A servomotor drives a greased strain wave gear in a robot joint. This part joins the two, so that motor and wave generator come out backward together. Heights start at the gear casing's seat, positive into the casing.

1. Casing: 86 mm recess behind the seat; 64 H7 bore, free for 9 mm, with an O-ring groove at its mouth; four M4 threads on a 75 mm circle at 0°, 90°, 180° and 270°.
2. A grease outlet's M5 plug, on the same circle at 195°, must come out with the motor in place.
3. Motor: 60 mm square, face at −7 mm, pilot 50 mm across and 2.5 high, four 4.5 mm holes on a 70 mm circle at 45° to the casing's threads.
4. Its 17 mm shaft journal turns at up to 5000 rpm. No grease may reach the motor.
5. Peak torque is 3.8 N m.
6. Three per robot: 4,500 a year.

Everything that matters here is concentric, so I turn it from 6061 and then drill it. The torque is light: 3.8 / 0.0375 / 4 = 25 N at each casing screw.

The flange is 84 mm across and 7 thick, which puts the motor's face where the shaft needs it. A spigot of 63.98 mm, 7 long, centres it in the casing and carries the O-ring. On the motor's side a 50 mm recess, 3.5 deep, takes the pilot and leaves 1 mm behind it. From there a 28 mm bore runs through and holds a 17 × 28 × 6 lip seal.

Four 4.5 mm holes take the casing screws. The motor's M4 threads go through the flange just outside the spigot, so its screws go in from behind. A 5.5 mm hole at 195° lets the grease plug out.

CAD program (build123d, mm):

```python
"""Motor flange. z points into the casing, whose seat lies at z = -24."""

from collections import namedtuple
from math import cos, radians, sin
from build123d import *

PITCH = {2: 0.4, 2.5: 0.45, 3: 0.5, 4: 0.7, 5: 0.8, 6: 1, 8: 1.25}  # ISO 261
CLEAR = {2: 2.4, 2.5: 2.9, 3: 3.4, 4: 4.5, 5: 5.5, 6: 6.6}  # ISO 273
SUNK_HEAD = 2.24  # ISO 10642, in diameters
FIT = 0.02
LEAD = 0.5  # lead-in chamfer
Servo = namedtuple("Servo", "watts frame flange pcd screw pilot stator brake encoder shaft reach key shoulder socket_y")
SERVO_J1 = Servo(400, 60, 6, 70, 4, 50, 72, 0, 28, 14, 30, 5, 16, 11)
MOTOR_SEAL = (17, 28, 6)
MOTOR_Z = -31
CUP_Z = -24
MOTOR_FLANGE_D, MOTOR_SPIGOT, MOTOR_SPIGOT_H, MOTOR_FLANGE_PCD = 84, 64, 7, 75  # a motor comes out backward with this flange and its wave generator, 62.5 over its major axis
DRAIN = 5
DRAIN_ANGLE = 195
FLIP = Rot(180, 0, 0)


def polar(r, angle):
    return r * cos(radians(angle)), r * sin(radians(angle))


def circle_of(pcd, count, start=0, step=None, centre=(0, 0)):
    spots = [polar(pcd / 2, start + k * (step or 360 / count)) for k in range(count)]
    return [(centre[0] + u, centre[1] + v) for u, v in spots]


def outline(points, plane=Plane.XY):
    """A polygon; a point's third number is the radius of that corner."""
    with BuildSketch() as sketch:
        with BuildLine():
            Polyline(*[p[:2] for p in points], close=True)
        make_face()
        for u, v, radius in [p for p in points if len(p) > 2]:
            fillet(sketch.vertices().sort_by_distance((u, v, 0))[0], radius)
    face = sketch.face()
    return plane * (face if face.normal_at().Z > 0 else -face)


def rounded(width, height, radius, centre=(0, 0), plane=Plane.XY):
    with BuildSketch(plane) as sketch:
        with Locations(centre):
            RectangleRounded(width, height, radius)
    return sketch.sketch.face()


def spun(points, at=Location()):
    """A body of revolution from (radius, height) points, closed to its axis."""
    with BuildPart() as body:
        revolve(outline([(0, points[0][1]), *points, (0, points[-1][1])], Plane.XZ), Axis.Z)
    return at * body.part


Turned = namedtuple("Turned", "start outside inside")  # steps are (diameter, z at which the step ends)
CONE = 0  # in place of a diameter: the step tapers from the one before it to the one after


def contour(start, steps, way):
    """(radius, z) along turned steps, with a lead-in on each corner that stands out. way: 1 outside, -1 inside."""
    points, radii = [], [-way * 1e3, *[d / 2 for d, _ in steps], -way * 1e3]
    for k, (d, end) in enumerate(steps):
        for z, neighbour, inward in ((start, radii[k], 1), (end, radii[k + 2], -1)):
            rise = 0 if neighbour == CONE else way * (d / 2 - neighbour)
            lead = 0 if rise < 0.9 or end - start < 1.2 else LEAD if d > 12 and rise > 1.4 else 0.3
            if d != CONE:
                points += [(d / 2 - way * lead, z), (d / 2, z + inward * lead)][::inward] if lead else [(d / 2, z)]
        start = end
    return points


def half_section(piece):
    outside = contour(piece.start, piece.outside, 1)
    inside = contour(piece.start, piece.inside, -1) if piece.inside else [(0, piece.start), (0, outside[-1][1])]
    return outline(outside + inside[::-1], Plane.XZ)


Cut = namedtuple("Cut", "kind at spots d depth island", defaults=[0])


def under(z):
    """A frame on a face that looks down; its y is reversed."""
    return Pos(0, 0, z) * FLIP


def cutter(cut):
    r = cut.d / 2
    if cut.kind in ("slot", "groove", "back", "window"):
        (u0, v0), (u1, v1) = cut.spots[:2]
        with BuildPart() as tool:
            with BuildSketch():
                if cut.kind == "groove":
                    SlotArc(Edge.make_three_point_arc(*cut.spots), cut.d)
                elif cut.kind != "window":
                    SlotCenterPoint(((u0 + u1) / 2, (v0 + v1) / 2), (u1, v1), cut.d)
                else:
                    add(rounded(abs(u1 - u0) + cut.d, abs(v1 - v0) + cut.d, r, ((u0 + u1) / 2, (v0 + v1) / 2)))
            extrude(amount=-cut.depth)
        return [cut.at * tool.part]
    profile = [(r, -cut.depth), (r, 0)]
    if cut.kind == "tap":
        core = r - PITCH[cut.d] / 2
        profile = [(core, -cut.depth - 2 * PITCH[cut.d]), (core, -cut.depth), *profile]
    elif cut.kind == "sink":
        hole, head = CLEAR[cut.d] / 2, SUNK_HEAD * r
        profile = [(hole, -cut.depth), (hole, hole - head), (head, 0)]
    elif cut.kind == "seat":
        profile = [(r, -cut.depth), (r, -LEAD), (r + LEAD, 0)]
    tool = spun(profile)
    if cut.island:
        tool -= spun([(cut.island / 2, -cut.depth), (cut.island / 2, 0)])
    return [cut.at * Pos(u, v) * tool for u, v in cut.spots]


def machine(cuts):
    """Cuts features, in their order, from the part that is being built."""
    for cut in cuts:
        add(cutter(cut), mode=Mode.SUBTRACT)


def motor_spots(servo):
    return circle_of(servo.pcd, 4, 45)


MOTOR_FLANGE_SPOTS = circle_of(MOTOR_FLANGE_PCD, 4)
DRAIN_SPOT = [polar(MOTOR_FLANGE_PCD / 2, -DRAIN_ANGLE)]  # seen from the motor


def turned(steps, cuts=()):
    with BuildPart() as piece:
        revolve(half_section(steps), Axis.Z)
        machine(cuts)
    return piece.part


def motor_flange():
    outside = [(MOTOR_FLANGE_D, CUP_Z), (MOTOR_SPIGOT - FIT, CUP_Z + MOTOR_SPIGOT_H)]
    return Turned(MOTOR_Z, outside, [(SERVO_J1.pilot, MOTOR_Z + 3.5), (MOTOR_SEAL[1], CUP_Z + MOTOR_SPIGOT_H)]), [
        Cut("drill", under(MOTOR_Z), MOTOR_FLANGE_SPOTS, CLEAR[4], CUP_Z - MOTOR_Z),
        Cut("drill", under(MOTOR_Z), DRAIN_SPOT, CLEAR[DRAIN], CUP_Z - MOTOR_Z),  # the plug of the grease outlet comes out through it
        Cut("thread", under(MOTOR_Z), motor_spots(SERVO_J1), SERVO_J1.screw, CUP_Z - MOTOR_Z),
    ]


result = turned(*motor_flange())
```
